- Gives the fixed line against which a dividing head's tilt scale is read, to 1 degree.
- Datum: the rear corner of the base's flat shoulder, on the scale side. X runs forward, Y inward, Z up.
- The base has an M4 tapped hole in the shoulder at X 8, Y 10.5, for a cap screw with a 7 mm head.
- The tilting drum has a radius of 66 mm about an axis at X 92, Z 5.5. Its side face stands 0.5 mm outside the base's side.
- The scale is cut radially on that side face, inward from the rim. The reading line must point at the tilt axis.
- A rib of 73 mm radius turns with the drum, from Y 10.75 inward. Its groove in the base starts at Y 9.3 and reaches back to X 17.7.
- No load but knocks; oil, coolant and chips.
- 1,500 a year.

The line has to stand upright beside the scale while the screw holds a flat foot, so the part is a simple angle. I cut it from 1.9 mm brass sheet by laser and bend it once, with a 2 mm inside radius. Brass doesn't rust in coolant.

The upright is 11 mm high and 25.5 mm long. It ends 0.5 mm short of the drum's rim, close enough to carry the eye across to the marks. The reading line is 13 mm long and 0.3 mm wide, at Z 5.5, level with the tilt axis.

The foot is 17 mm deep round the screw. It can't stay that deep all the way forward, because the rib and its groove are there. From X 16 on it is cut back to 8.5 mm, which leaves 0.8 mm to the groove. The 4.5 mm screw hole gives a little room to set the gap to the drum.

The part in CadQuery (millimetres):

```python
"""Tilt index."""

import cadquery as cq

CLEAR = {4: 4.5, 5: 5.5, 6: 6.6, 10: 11}
HEIGHT = 100
SHOULDER = 94.5
INDEX_L, INDEX_H, INDEX_T, INDEX_BEND, INDEX_LINE = 25.5, 11, 1.9, 2, 13
INDEX_FOOT = (16, 17)
INDEX_LIP = 8.5
INDEX_SCREW = (8, 10.5)

index = (
    cq.Workplane("YZ")
    .polyline([(0, 0), (INDEX_FOOT[1], 0), (INDEX_FOOT[1], INDEX_T), (INDEX_T, INDEX_T), (INDEX_T, INDEX_H), (0, INDEX_H)])
    .close()
    .extrude(INDEX_L)
)
index = index.edges(cq.selectors.NearestToPointSelector((INDEX_L / 2, INDEX_T, INDEX_T))).fillet(INDEX_BEND)
index = index.edges(cq.selectors.NearestToPointSelector((INDEX_L / 2, 0, 0))).fillet(INDEX_BEND + INDEX_T)
index = index.edges("|Y").edges(">Z").fillet(1)

# clears the drum's rib and its groove in the base
index = index.cut(
    cq.Workplane("XY", origin=(INDEX_FOOT[0], INDEX_LIP, 0)).box(INDEX_L, INDEX_L, INDEX_T, centered=False)
)
index = index.cut(cq.Workplane("XY").moveTo(*INDEX_SCREW).circle(CLEAR[4] / 2).extrude(INDEX_T))
# the line that the scale is read by
index = index.cut(
    cq.Workplane("XY", origin=(INDEX_L, 0, HEIGHT - SHOULDER)).box(2 * INDEX_LINE, 0.6, 0.3)
)

result = index
```
